A servo's output gear and shaft, 20,000 a year, delivers 0.54 N m to a horn while a pushrod pulls sideways with 39 N. Heights are from the lower bearing's underside: 6 x 10 x 3 mm bearings sit at 0 and 12.2, the pushrod acts at 25.2, and the horn needs a 25-tooth spline, 5.9 mm across, ending at 19.3, with an M3 thread. The driving pinion spans 6.4 to 9.9 on 11 mm centres: 15 teeth, module 0.4, 20 degrees, shift +0.3, cut 0.04 mm thin. Centres may close by 0.093 mm. The housing leaves a radius of 8.4 mm. Two wheels on the pinion's axis, at 3.35 to 4.35 and 9.9 to 11.9, leave the hub a radius of 3.89 mm. Its stop shoulders, from height 9.8 up and 5.3 mm radius out, have their faces 112 degrees each side of neutral, which points away from the pinion; travel must end at 100. A potentiometer coupler, 3.68 x 2.6 mm and 4.7 long, enters the foot with its 3.68 mm side in line with neutral.

Spline, stop lug and a square-sided pocket in one steel piece rule out plain turning. A metal injection moulded blank in 16MnCr5 gives them directly; the teeth are then hobbed, the part is hardened, and the journals are ground to 5.99 mm to slide into the bearings.

The centres leave 40 teeth. Shifted -0.3, they measure 16.56 mm, inside the 16.8 mm room. They are 3 mm wide for 67.5 N and cut 0.04 mm thin like the pinion's, so the flanks allow the centres to close by 0.11 mm. The 0.10 mm between tips and roots sets the limit, just above the 0.093 mm needed.

The lug spans 24 degrees, which puts the stops at 112 - 12 = 100. It reaches 7 mm radius, below the 7.38 mm tooth roots, so the hob passes it.

The 3.3 x 3.6 mm pocket grips the coupler by 0.08 mm. A core hole above it and a 1 mm dish under the wheel thin the thick sections. Between the bearings 0.1 mm of end play remains.

The part in FreeCAD (millimetres):

```python
"""Output gear. z = 0 is the underside of the wheel, 6.5 above the underside of the lower bearing. SHAFT_TOP and the constants that end in _Z count from the underside of the servo's case."""

import FreeCAD as App
import Part
from FreeCAD import Vector
from math import acos, cos, degrees, pi, radians, sin, tan

DRAFT = 0.6
LEAD_IN = 0.3
POCKET_W, POCKET_L, POCKET_R, POCKET_DEPTH = 3.3, 3.6, 0.3, 4.9
OUTPUT_WHEEL = (0.4, 40, -0.3, 0.04)
PRESSURE_ANGLE = 20
OUTPUT_B = 3
OUTPUT_Z, SHAFT_PLAY = 29, 0.1  # the end play keeps the case screws from loading the bearings
BEARING_BORE = 6
BEARING_B = 3
LOW_BEARING_Z, TOP_BEARING_Z, HUB_D = 22.5, 34.7, 7
JOURNAL_D = BEARING_BORE - 0.01  # slides into the inner rings
DISH_D, DISH_DEPTH, HUB_CORE_D, HUB_CORE_L = 12.4, 1, 2.6, 5.5  # core out the wheel and the hub
SPLINE_TEETH, SPLINE_D, SPLINE_ROOT, SPLINE_L, SHAFT_TOP = 25, 5.9, 5.3, 3, 41.8  # 25-tooth servo spline, 5.9 across, M3
LUG_ARC, LUG_H, LUG_FOOT_R, LUG_TOP_R = 24, 2.4, 7, 6.45  # the stop lug on the wheel
HORN_SCREW_D = 3
TAP_DEPTH, TAP_DRILLED = 5, 6
ORIGIN, AXIS_Z = Vector(0, 0, 0), Vector(0, 0, 1)


def lean(height):
    """What the draft takes off a wall over this height."""
    return height * tan(radians(DRAFT))


def polar(r, angle):
    return Vector(r * cos(radians(angle)), r * sin(radians(angle)), 0)


def tip_d(gear):
    module, teeth, shift, _ = gear
    return module * (teeth + 2 + 2 * shift)


def root_d(gear):
    module, teeth, shift, _ = gear
    return module * (teeth - 2.5 + 2 * shift)


def toothed(gear):
    """Outline of involute teeth, one of them on +x."""
    module, teeth, shift, backlash = gear
    alpha, pitch_r = radians(PRESSURE_ANGLE), module * teeth / 2
    base_r, root_r, tip_r = pitch_r * cos(alpha), root_d(gear) / 2, tip_d(gear) / 2
    thick = module * (pi / 2 + 2 * shift * tan(alpha)) - backlash
    start_r = max(base_r, root_r)

    def half(r):
        roll = acos(min(base_r / r, 1))
        return degrees(thick / (2 * pitch_r) + tan(alpha) - alpha - tan(roll) + roll)

    radii = [start_r + (tip_r - start_r) * f for f in (0, 0.15, 0.4, 0.7, 1)]
    edges = []
    for k in range(teeth):
        mid, pitch = k * 360 / teeth, 360 / teeth
        for side in (-1, 1):
            flank = Part.BSplineCurve()
            flank.interpolate([polar(r, mid + side * half(r)) for r in radii])
            edges.append(flank.toShape())
            if root_r < start_r:
                edges.append(Part.makeLine(polar(root_r, mid + side * half(start_r)), polar(start_r, mid + side * half(start_r))))
        edges.append(Part.Arc(*[polar(tip_r, mid + a) for a in (-half(tip_r), 0, half(tip_r))]).toShape())
        edges.append(Part.Arc(*[polar(root_r, mid + a) for a in (half(start_r), pitch / 2, pitch - half(start_r))]).toShape())
    return Part.Face(Part.Wire(Part.sortEdges(edges)[0]))


def serrated(play=0.0):
    """Outline of the output spline."""
    tooth = ((SPLINE_ROOT, -0.42), (SPLINE_D, -0.1), (SPLINE_D, 0.1), (SPLINE_ROOT, 0.42))  # diameter, share of the pitch
    points = [polar(d / 2 + play, (k + share) * 360 / SPLINE_TEETH) for k in range(SPLINE_TEETH) for d, share in tooth]
    return Part.Face(Part.makePolygon(points + points[:1]))


def turned(*corners, start=0, arc=360):
    """A round piece, revolved from its half section (radius, z)."""
    points = [Vector(r, 0, z) for r, z in corners]
    section = Part.Face(Part.makePolygon(points + points[:1]))
    section.rotate(ORIGIN, AXIS_Z, start)
    return section.revolve(ORIGIN, AXIS_Z, arc)


def mouth(d, z, way, size=LEAD_IN):
    """The lead-in cone of a hole that starts at z and runs up (1) or down (-1)."""
    return turned((0, z), (d / 2 + size, z), (d / 2 - 0.1, z + way * (size + 0.1)), (0, z + way * (size + 0.1)))


def output_shaft(stock=0.0):
    """Foot, hub, stop lug, journals and spline. Any grinding stock goes on both journals and their shoulders; the finished gear has none. The underside of the wheel is z = 0."""
    foot, top, journal = LOW_BEARING_Z - OUTPUT_Z, SHAFT_TOP - OUTPUT_Z, JOURNAL_D / 2 + stock
    collar, shoulder, hub = foot + BEARING_B - stock, TOP_BEARING_Z - SHAFT_PLAY - OUTPUT_Z + stock, HUB_D / 2
    spline = serrated().translated(Vector(0, 0, top - SPLINE_L)).extrude(Vector(0, 0, SPLINE_L))
    spline = spline.common(Part.makeCone(1.5 * SPLINE_D - 0.25, SPLINE_D / 2 - 0.25, SPLINE_D, Vector(0, 0, top - SPLINE_D)))
    body = turned((0, foot), (JOURNAL_D / 2 - 0.2, foot), (journal, foot + LEAD_IN + 1.5 * stock), (journal, collar), (hub - 0.05, collar), (hub, 0), (hub, OUTPUT_B), (hub - 0.05, shoulder), (journal, shoulder),
                  (journal, TOP_BEARING_Z + BEARING_B - OUTPUT_Z), (SPLINE_D / 2 + 0.01, top - SPLINE_L), (0, top - SPLINE_L))
    lug = turned((hub - 0.5, OUTPUT_B), (LUG_FOOT_R, OUTPUT_B), (LUG_TOP_R, OUTPUT_B + LUG_H), (hub - 0.5, OUTPUT_B + LUG_H),
                 start=90 - LUG_ARC / 2, arc=LUG_ARC)
    return spline.fuse(body).fuse(lug).removeSplitter()


def output_hollow():
    """The coupler's pocket in the foot, the core hole above it, and the dish under the wheel."""
    foot = LOW_BEARING_Z - OUTPUT_Z
    pocket = Part.makeBox(POCKET_W, POCKET_L, POCKET_DEPTH, Vector(-POCKET_W / 2, -POCKET_L / 2, foot))
    pocket = pocket.makeFillet(POCKET_R, [e for e in pocket.Edges if abs(e.Length - POCKET_DEPTH) < 1e-6])
    core = Part.makeCone(HUB_CORE_D / 2, HUB_CORE_D / 2 - lean(HUB_CORE_L), HUB_CORE_L, Vector(0, 0, foot + POCKET_DEPTH))
    dish = turned((HUB_D / 2, 0), (DISH_D / 2, 0), (DISH_D / 2 - 0.3, DISH_DEPTH), (HUB_D / 2 + 0.3, DISH_DEPTH))
    return [pocket, mouth(POCKET_L, foot, 1), core, dish]


top = SHAFT_TOP - OUTPUT_Z
gear = toothed(OUTPUT_WHEEL).extrude(Vector(0, 0, OUTPUT_B))
gear = gear.fuse(output_shaft()).removeSplitter()
for hollow in output_hollow():
    gear = gear.cut(hollow)
core, bottom = HORN_SCREW_D / 2 - 0.25, top - TAP_DRILLED
gear = gear.cut(turned((0, top), (HORN_SCREW_D / 2, top), (HORN_SCREW_D / 2, top - TAP_DEPTH), (core, top - TAP_DEPTH), (core, bottom), (0, bottom - 0.6 * core)))

result = gear.removeSplitter()
Part.show(result)
```
